On the side of a motor, a rubber ring seals a 7 mm power lead inside a plastic nipple. A cap has to squeeze that ring and keep it squeezed for the motor's life. The lead's pull is taken elsewhere.

From the nipple's root step, outward:

- Nipple: 5.0 mm long. Its barb is 12 mm across from 1.7 to 2.7 mm, with a catching face that leans 30°. It is 11.24 mm across below the barb, and narrows to that again at its end.
- Root step: 12.3 mm across.
- Rubber ring: 7 mm bore, 9 mm outside, 4.3 mm long, in a seat 3.5 mm deep in the nipple's end.
- The cap is pushed on by hand or with a simple press, over the lead.
- Up to 14 mm beyond the root step is free.
- 90 °C, drips and oil mist; flame-retardant.
- 20,000 a year.

A thread would need unscrewing cores in the mould and a tightening step. Since the cap only holds the rubber down, a snap fit does the job.

Its bead is 11.4 mm across and must pass a 12 mm barb, a stretch of 0.6 / 11.4 = 5%. Unfilled PA6 takes that; a glass-filled grade could crack. The same flexibility lets a stripper ring push the moulded bead off a plain core. The mouth flares to 12 mm to start the cap on the nipple, and the bead's back leans 30° to match the barb.

Inside, the cap is 5 mm deep, so its end wall stops on the nipple's end. That shortens the ring from 4.3 to 3.5 mm, by 19%, however hard the cap is pushed.

The end wall is 2 mm thick over the rubber, to stay flat under its steady push. Its 7.4 mm hole clears the lead. The cap is 14 mm across, which leaves a 1 mm wall round the barb, and 7 mm long, with a rounded shoulder.

The model, in OpenSCAD:

```openscad
// Gland cap. Origin on its open end, which lies at the nipple's root step; z points outward. It only keeps the rubber ring squeezed: the lead's pull is taken elsewhere.

$fn = 96;
eps = 0.01;

LEAD_IN = 0.3;
COVER_DRAFT = 0.5;
GLAND_NECK = [12.4, 10.2];  // below the nipple: mean diameter, and its end, the root step; this end and the nipple's are measured from the motor's side
NIPPLE = [12, 15.2];  // diameter, and its end, on which the cap stops
BEAD = [0.3, 1.5, 30];  // the cap snaps on by a bead, which strips off the mould's core: height, length, lean of its catching face
BARB_LAND = 1;
GLAND_CAP = [14, 7, 1];  // diameter, length, radius of its shoulder
GLAND_NOSE = [11, 0.8];
POWER_LEAD_D = 7;
LEAD_HOLE = POWER_LEAD_D + 0.4;

// From the cap's bead over the catching face to the nipple's end, as [radius, height above the neck].
function catch_line() =
    let (r = NIPPLE[0] / 2,
         root = r - BEAD[0],
         crest = BEAD[1] + BEAD[0] * tan(BEAD[2]))
    [[root, BEAD[1]], [r, crest], [r, crest + BARB_LAND], [root, NIPPLE[1] - GLAND_NECK[1]]];

// Half section of the cap's bead with its lead-in, the room for the nipple, and the lead's passage.
module gland_cap_room() {
    length = GLAND_CAP[1];
    lead_r = LEAD_HOLE / 2;
    catch = catch_line();
    polygon(concat(
        [[-eps, -eps], [NIPPLE[0] / 2, -eps], [NIPPLE[0] / 2, 0], [catch[0][0], 2 * BEAD[0]]],
        catch,
        [[lead_r, catch[3][1]], [lead_r, length - LEAD_IN], [lead_r + LEAD_IN, length],
         [lead_r + LEAD_IN, length + eps], [-eps, length + eps]]
    ));
}

// Half section of the cap's outside, with its rounded shoulder and chamfered nose.
module gland_cap_body() {
    d = GLAND_CAP[0];
    length = GLAND_CAP[1];
    edge_r = GLAND_CAP[2];
    shoulder = [d / 2 - length * tan(COVER_DRAFT), length - GLAND_NOSE[1]];
    nose = [GLAND_NOSE[0] / 2, length];
    lean = atan((d / 2 - shoulder[0]) / shoulder[1]);
    centre = shoulder - [edge_r * tan((90 - lean) / 2), edge_r];
    steps = 24;
    polygon(concat(
        [[0, 0], [d / 2, 0]],
        [for (i = [0 : steps])
            let (a = lean + (90 - lean) * i / steps)
            centre + edge_r * [cos(a), sin(a)]],
        [[nose[0], shoulder[1]], nose - [0, LEAD_IN], nose - [LEAD_IN, 0], [0, length]]
    ));
}

rotate_extrude()
    difference() {
        gland_cap_body();
        gland_cap_room();
    }
```
